A 25 mm wide AT5 toothed belt turns round this pulley at the free end of a linear slide, on 32 teeth, at up to 560 rpm with frequent reversals. It runs on two sealed ball bearings 15 x 35 x 11 with C3 play, side by side on a fixed shaft, between cheeks 32.6 mm apart, and the belt pulls on it with up to 2,400 N. A steel flange disc, 1.21 mm thick with a 43.1 mm hole, has to be fixed on each side to guide the belt; the hall is at 10 to 40 °C, and 1,000 pulleys are needed a year.

Every start and stop has to turn this mass as well, so I make it of 6061-T6, turned and hobbed, then anodised. The teeth are 27 mm wide, 2 mm more than the belt.

The shaft stands still, so the load travels round the bearings' outer rings, and a loose ring would creep. The bore is therefore 35 P6, 0.010 to 0.037 mm tight. Aluminium outgrows steel by about 0.0004 mm per kelvin on 35 mm, so the loosest fit lasts some 25 K above room temperature, to 45 °C. In a 40 °C hall that leaves 5 K, and the two sealed bearings, which give off some 3 W at full speed, warm so small a pulley by more. The press fit alone therefore doesn't hold the loosest rings, so I also bond the outer rings into the bore with retaining compound, kept clear of the seals and cured before the belt runs. Worn bearings are then replaced together with the pulley. The bearings go in from one side against a 31 mm shoulder, and a circlip holds them. Rim and seat are turned in one chucking so that they run true.

Each flange sits on a 43 mm spigot, whose lip a ring punch spreads over it. Overall width is 30.6 mm, which leaves 1 mm to each cheek.

The part in FreeCAD (millimetres):

```python
"""Idler pulley. The bearings go in from +z. A ring punch spreads each lip and leaves a vee in the face."""

import math
import FreeCAD as App
import Part
from FreeCAD import Vector

lead_in = 0.5
belt_pitch = 5
teeth, pulley_d, pulley_root_d, pulley_w = 32, 49.7, 47.2, 27
groove_top, groove_floor = 3.75, 2.6
lead = teeth * belt_pitch
pitch_r = lead / (2 * math.pi)
flange_t = 1.21
spigot_d = 43
bead_d = 44.2
bead_t = 0.6
shoulder_d, vee_w = 40, 1.4
bead_z = pulley_w / 2 + flange_t + bead_t
idler_bearing = (15, 35, 11)
idler_bore = 34.97  # 35 P6; the outer rings go in with retaining compound, as warm aluminium frees the loosest
idler_shoulder_d = 31
idler_clip, idler_clip_groove_w = (35, 37, 1.5, 3.4), 1.6


def figure(corners):
    """A flat figure through corners (x, y, z)."""
    points = [Vector(*corner) for corner in corners]
    return Part.Face(Part.makePolygon(points + points[:1]))


def rim(swaged):
    """Radius and height of a pulley's rim from the teeth outward; unswaged, the bead's metal is a longer spigot."""
    seat = [(pulley_d / 2, pulley_w / 2), (spigot_d / 2, pulley_w / 2)]
    if swaged:
        return seat + [(spigot_d / 2, bead_z - bead_t), (bead_d / 2, bead_z - bead_t), (bead_d / 2, bead_z), (shoulder_d / 2, bead_z)]
    lip = bead_z + bead_t * (bead_d**2 - spigot_d**2) / (spigot_d**2 - shoulder_d**2)
    return seat + [(spigot_d / 2, lip), (shoulder_d / 2, lip)]


def pulley_grooves():
    """The 32 grooves for an AT5 belt, one of them on +x."""
    floor, top = (math.sqrt((d / 2) ** 2 - (w / 2) ** 2) for d, w in ((pulley_root_d, groove_floor), (pulley_d, groove_top)))
    half = [(floor, groove_floor / 2), (top, groove_top / 2), (pitch_r, groove_top / 2)]
    profile = figure([(u, v, -pulley_w / 2) for u, v in [(u, -v) for u, v in half] + half[::-1]])
    groove = profile.extrude(Vector(0, 0, pulley_w))
    return [groove.rotated(Vector(0, 0, 0), Vector(0, 0, 1), i * 360 / teeth) for i in range(teeth)]


swaged = True

seat, bore, groove, vee = idler_bearing[2], idler_bore / 2, idler_clip[1] / 2, shoulder_d / 2
vee_depth = bead_t * (bead_d**2 - spigot_d**2) / (4 * vee * vee_w)
lip = [(vee + vee_w / 2, bead_z), (vee, bead_z - vee_depth), (vee - vee_w / 2, bead_z)]
outer = rim(True)[:-1] + lip if swaged else rim(False)[:2] + [(spigot_d / 2, bead_z)]
inner = [(bore + lead_in, bead_z), (bore, bead_z - lead_in), (bore, seat + idler_clip_groove_w), (groove, seat + idler_clip_groove_w), (groove, seat), (bore, seat),
         (bore, -seat), (idler_shoulder_d / 2, -seat), (idler_shoulder_d / 2, -bead_z)]
profile = figure([(r, 0, z) for r, z in outer + inner + [(r, -z) for r, z in reversed(outer)]])
part = profile.revolve(Vector(0, 0, 0), Vector(0, 0, 1), 360)
part = part.cut(Part.makeCompound(pulley_grooves()))

result = part
Part.show(result)
```
